A welding robot carries its wire feeder and conduit supports above the elbow. This part joins them to the elbow casting.

Datum: the joint's axis seen from above (x to the rear, y to the robot's right), on top of the casting's two ribs.
- Ribs: M8 threads at x -68 and -30, y ±46. Nothing supports the part behind x -19.
- Feeder, 5.5 kg, centred at x 102, y -78: M6 screws from below at x 57 and 147, y -98.
- Two conduit posts, 70 mm wide, standing on top, with 6.6 mm holes at x -100 and 156, y ±22. Their screws enter from above.
- Rear conduit guide: M6 screws from below at x 439, y ±22. The conduit hangs on it at x 495 with up to 100 N.
- Arm accelerations double the static loads.
- Workshop air. 200 a year.

All the interfaces lie in one plane, so one flat plate serves: 8 mm S355, laser-cut, tapped for the posts and painted. The posts' screws go in from above, and 8 mm gives M6 enough thread without nuts underneath. The other holes are plain.

The load is a long overhang. Just behind the ribs the plate is 95 mm wide. There the conduit gives 100 x 0.51 = 51 N m, and feeder, rear post, rear guide and the plate itself about 18 more. With a section modulus of 95 x 8²/6 = 1,013 mm³ that is 68 MPa, or 136 when the arm accelerates, well inside S355.

The outline follows the loads. It widens to y -118 under the feeder, then narrows to a 70 mm strap as wide as the posts, which ends at x 458. In that strap the conduit causes 100 x 0.303 / 747 mm³ = 41 MPa. At x 495 the tail sags by about 5.5 mm at rest, and by 11 when the arm accelerates. Nothing lies close below it there, and a conduit support can accept that.

CAD program (CadQuery, mm):

```python
"""Platform."""

import cadquery as cq

CLEAR = {3: 3.4, 4: 4.5, 5: 5.5, 6: 6.6, 8: 9, 10: 11, 12: 13.5, 16: 18}

RIB_XS = (-68, -30)
RIB_BOLT_Y = 46
PLATFORM_T = 8
STRAP_HALF = 35
POST_BOLT = (28, 22)
POSTS = [(-128, 1), (184, -1)]
FEEDER_AT = (102, -78)
REAR_GUIDE_X = 495
PLATFORM_END = 458
PLATFORM_SHAPE = [(-128, -STRAP_HALF, 3), (-82, -STRAP_HALF, 4), (-82, -60, 4), (24, -60, 4), (24, -118, 4), (192, -118, 4), (192, -STRAP_HALF, 6),
                  (PLATFORM_END, -STRAP_HALF, 3),
                  (PLATFORM_END, STRAP_HALF, 3), (-16, STRAP_HALF, 6), (-16, 60, 4), (-82, 60, 4), (-82, STRAP_HALF, 4), (-128, STRAP_HALF, 3)]
RIB_SPOTS = [(x, y) for x in RIB_XS for y in (-RIB_BOLT_Y, RIB_BOLT_Y)]
POST_SPOTS = [(x + way * POST_BOLT[0], side * POST_BOLT[1]) for x, way in POSTS for side in (1, -1)]
FEEDER_SPOTS = [(FEEDER_AT[0] + u, FEEDER_AT[1] - 20) for u in (-45, 45)]
REAR_GUIDE_SPOTS = [(REAR_GUIDE_X - 56, side * POST_BOLT[1]) for side in (1, -1)]

piece = cq.Workplane("XY").polyline([(x, y) for x, y, _ in PLATFORM_SHAPE]).close().extrude(PLATFORM_T)
for x, y, radius in PLATFORM_SHAPE:
    corner = cq.selectors.NearestToPointSelector((x, y, PLATFORM_T / 2))
    piece = piece.edges("|Z").edges(corner).fillet(radius)

# threads are plain, at the major diameter
for spots, d in ((RIB_SPOTS, CLEAR[8]), (FEEDER_SPOTS + REAR_GUIDE_SPOTS, CLEAR[6]), (POST_SPOTS, 6)):
    piece = piece.faces(">Z").workplane(origin=(0, 0, PLATFORM_T)).pushPoints(spots).hole(d)

result = piece
```
